- Turns a hub's rotation into the swing of a drive pin, in a breaker handle.
- Datum: hub axis.
- Hub tail: 12 mm square with its corners turned down to 13.95 mm diameter. It is staked over the crank with a 16 mm rim.
- Drive pin: 6 mm tail at 20 mm radius, riveted. The line from hub to pin lies at 45° to the square's flats.
- Swing: 108° in all, no continuous rotation.
- Load: 8 N m, in both directions.
- Room: clear to 38 mm radius on the pin's side; about 5 mm along the axis, shared with the pin's collar.
- Quantity: 20,000 a year.

A flat plate is enough here, since both joints are riveted and the load lies almost in its plane. I choose 3 mm S355, pierced and blanked in one stroke of a compound die, so that hole spacing and outline come from the same tool. Zinc plating follows.

The outline joins a 13 mm radius round the hub to a 9 mm radius round the pin with straight tangents. The weakest section crosses the square hole from corner to corner: 26 mm of plate less 15.1 mm of hole. Its section modulus is 272 mm³, so 8 N m gives 29 MPa.

The hole is 12.1 mm square with 2.4 mm corner radii. These clear the hub's turned corners and spare the punch sharp edges. The pin hole is 6.1 mm.

The part in build123d (millimetres):

```python
"""Crank."""

from build123d import *

ON = 90
TAIL_FLATS = 12
CRANK_R, CRANK_T, CRANK_ENDS = 20, 3, (13, 9)
PIN_TAIL = 6

with BuildPart() as crank:
    with BuildSketch():
        big, small = CRANK_ENDS
        slant = (big - small) / CRANK_R
        side = Vector(slant, (1 - slant ** 2) ** 0.5)
        a, b = side * big, side * small + Vector(CRANK_R, 0)
        with BuildLine():
            ThreePointArc((a.X, -a.Y), (-big, 0), a)
            Line(a, b)
            ThreePointArc(b, (CRANK_R + small, 0), (b.X, -b.Y))
            Line((b.X, -b.Y), (a.X, -a.Y))
        make_face()
        with Locations((CRANK_R, 0)):
            Circle(PIN_TAIL / 2 + 0.05, mode=Mode.SUBTRACT)
    extrude(amount=-CRANK_T)
    with BuildSketch():
        RectangleRounded(TAIL_FLATS + 0.1, TAIL_FLATS + 0.1, 2.4, rotation=-ON / 2)
    extrude(amount=-CRANK_T, mode=Mode.SUBTRACT)

result = crank.part
```
